Chassis of a track carriage; 100 a year. Positions in mm: x from the rail's middle, y from the carriage's front.

- Below: guide blocks at y 29 and 181, M4 on 26 x 26. Wheel forks at x -129.5 and 62.5, y 29 and 181, pads 40 x 57, M5 on 30 x 47.
- Chain line x -60: idlers 58 diameter, 28 wide, at y 26 and 184, axes 3 above the top face. The chain, 14.7 high, rises from each toward the middle at about 67°.
- Idler axles: 58 long, M4 screws 42 apart, end tongues 4.9 wide and 2 deep.
- On top: clevis at (0, 25.5), M4 on 42 x 13; hinge block at (0, 180), M5 at (±12, 0) and (0, ±9) from there, 6 mm dowels 45 apart; M8 rest bolt at (-33.5, 80); riser at (-127.5, 107), M5 on 30 x 16.
- Clevis and hinge block cover guide-block screws.
- Each idler, at worst: 1,300 N up, 870 N lengthways. Rest bolt: 1,410 N. Wet grit.

One flat plate can hold every interface in line, so it is milled on both faces from 6061-T6 and anodised against the wet. The wheel pads set the outline: 235 x 210 mm just contains them.

At 15 mm thick, the plate takes 5 mm counterbores for the guide-block screws and keeps 10 mm under their heads. The heads then lie below the surface, so the clevis and hinge block can sit over them. An M4 x 16 screw still enters the guide block by 6 mm.

Each end has a notch 32 mm wide and 64 mm long. That leaves 2 mm on each side of the idler and about 3 mm beyond the rising chain. Beside each notch, pockets 5 mm wide and 2.3 mm deep receive the axle's tongues. They take the 870 N, which would otherwise load the M4 screws in shear.

The wheel forks' threads are blind, from below. A spare pair of M4 holes lies near each end.

The model, in FreeCAD:

```python
"""Base plate."""

import FreeCAD as App
import Part
from FreeCAD import Vector

PITCH = {3: 0.5, 4: 0.7, 5: 0.8, 6: 1.0, 8: 1.25}
CLEAR = {3: 3.4, 4: 4.5, 5: 5.5, 6: 6.6, 8: 9.0}  # clearance holes
CBORE = {4: 8, 5: 10, 6: 11}  # counterbores for socket heads
FIT = 0.02
GUIDE_HOLES = 26  # M4 on 26 x 26, the pattern of size 15 blocks for the 12.5 high rail
GUIDE_IN = 29  # from each end of the plate to a block's middle
PLATE_W, PLATE_L, PLATE_T, PLATE_LEFT, PLATE_CORNER = 235, 210, 15, -151, 1.5
CHAIN_X, NOTCH_W, NOTCH_L, NOTCH_R = -60, 32, 64, 6
GUIDE_SINK = 5
GUIDE_Y = (GUIDE_IN, PLATE_L - GUIDE_IN)
BLIND_TAP, BLIND_DRILL = 10, 12.5  # castor holes, from below
DOWEL_D = 6
DOWEL_X = 22.5
WHEEL_IN_X = 21.5
WHEEL_IN_Y = 29
FORK_HOLES = (30, 47)
WHEELS = [(x, y) for y in (WHEEL_IN_Y, PLATE_L - WHEEL_IN_Y) for x in (PLATE_LEFT + WHEEL_IN_X, PLATE_LEFT + PLATE_W - WHEEL_IN_X)]
IDLER_IN, SPARE_IN = 26, 12  # from each end of the plate: the axle, and a spare pair of holes
AXLE_L = 58
AXLE_HOLES = 42
TONGUE_SEAT = 5
TONGUE_SINK = 2.3
IDLER_Y = (IDLER_IN, PLATE_L - IDLER_IN)
CHEEK_T = 5
CHEEK_GAP = 62
HINGE = (180, 119)
HINGE_HOLES = ((-12, 0), (0, -9), (12, 0), (0, 9))
CHEEK_X = CHEEK_GAP / 2 + CHEEK_T
REST = (CHEEK_T / 2 - CHEEK_X, 80)
CLEVIS_HOLES = (42, 13)
EYE = (25.5, 96)
NOZZLE_Y = 107
RISER_X = -127.5
RISER_HOLES = (30, 16)


def grid(across, along, centre=(0, 0)):
    """The four places of a rectangular hole pattern."""
    return [(centre[0] + i * across / 2, centre[1] + j * along / 2) for i, j in ((-1, -1), (1, -1), (1, 1), (-1, 1))]


GUIDE_SCREWS = [p for y in GUIDE_Y for p in grid(GUIDE_HOLES, GUIDE_HOLES, (0, y))]
FORK_SCREWS = [p for wheel in WHEELS for p in grid(*FORK_HOLES, wheel)]
AXLE_SCREWS = [(CHAIN_X + side * AXLE_HOLES / 2, y) for y in IDLER_Y for side in (-1, 1)]
SPARE_HOLES = [(CHAIN_X + side * AXLE_HOLES / 2, y) for y in (SPARE_IN, PLATE_L - SPARE_IN) for side in (-1, 1)]
CLEVIS_SCREWS = grid(*CLEVIS_HOLES, (0, EYE[0]))
HINGE_SCREWS = [(x, HINGE[0] + y) for x, y in HINGE_HOLES]
DOWELS = [(x, HINGE[0]) for x in (-DOWEL_X, DOWEL_X)]
RISER_SCREWS = grid(*RISER_HOLES, (RISER_X, NOZZLE_Y))


def upright_edges(shape):
    return [e for e in shape.Edges if e.BoundBox.ZLength > PLATE_T / 2]


def cylinders(places, radius, height=PLATE_T, z=0):
    return [Part.makeCylinder(radius, height, Vector(x, y, z)) for x, y in places]


def plate_blank():
    blank = Part.makeBox(PLATE_W, PLATE_L, PLATE_T, Vector(PLATE_LEFT, 0, 0))
    blank = blank.makeChamfer(PLATE_CORNER, upright_edges(blank))
    for y in (0, PLATE_L):
        notch = Part.makeBox(NOTCH_W, 2 * NOTCH_L, PLATE_T, Vector(CHAIN_X - NOTCH_W / 2, y - NOTCH_L, 0))
        blank = blank.cut(notch.makeFillet(NOTCH_R, upright_edges(notch)))
    return blank


def tongue_pockets():
    """Each runs from an axle's screw to its end."""
    pockets = []
    r = TONGUE_SEAT / 2
    z = PLATE_T - TONGUE_SINK
    for y in IDLER_Y:
        for side in (-1, 1):
            x1, x2 = sorted((CHAIN_X + side * AXLE_HOLES / 2, CHAIN_X + side * AXLE_L / 2))
            outline = Part.Wire([
                Part.LineSegment(Vector(x1, y - r, z), Vector(x2, y - r, z)).toShape(),
                Part.Arc(Vector(x2, y - r, z), Vector(x2 + r, y, z), Vector(x2, y + r, z)).toShape(),
                Part.LineSegment(Vector(x2, y + r, z), Vector(x1, y + r, z)).toShape(),
                Part.Arc(Vector(x1, y + r, z), Vector(x1 - r, y, z), Vector(x1, y - r, z)).toShape(),
            ])
            pockets.append(Part.Face(outline).extrude(Vector(0, 0, TONGUE_SINK)))
    return pockets


plate = plate_blank()
plate = plate.cut(cylinders(GUIDE_SCREWS, CLEAR[4] / 2))
plate = plate.cut(cylinders(GUIDE_SCREWS, CBORE[4] / 2, GUIDE_SINK, PLATE_T - GUIDE_SINK))
plate = plate.cut(cylinders(AXLE_SCREWS + SPARE_HOLES + CLEVIS_SCREWS, 4 / 2))
plate = plate.cut(cylinders(HINGE_SCREWS + RISER_SCREWS, 5 / 2))
plate = plate.cut(cylinders([REST], 8 / 2))
plate = plate.cut(cylinders(DOWELS, (DOWEL_D - FIT) / 2))
plate = plate.cut(tongue_pockets())
plate = plate.cut(cylinders(FORK_SCREWS, 5 / 2, BLIND_TAP))
plate = plate.cut(cylinders(FORK_SCREWS, (5 - PITCH[5]) / 2, BLIND_DRILL))

result = plate
Part.show(result)
```
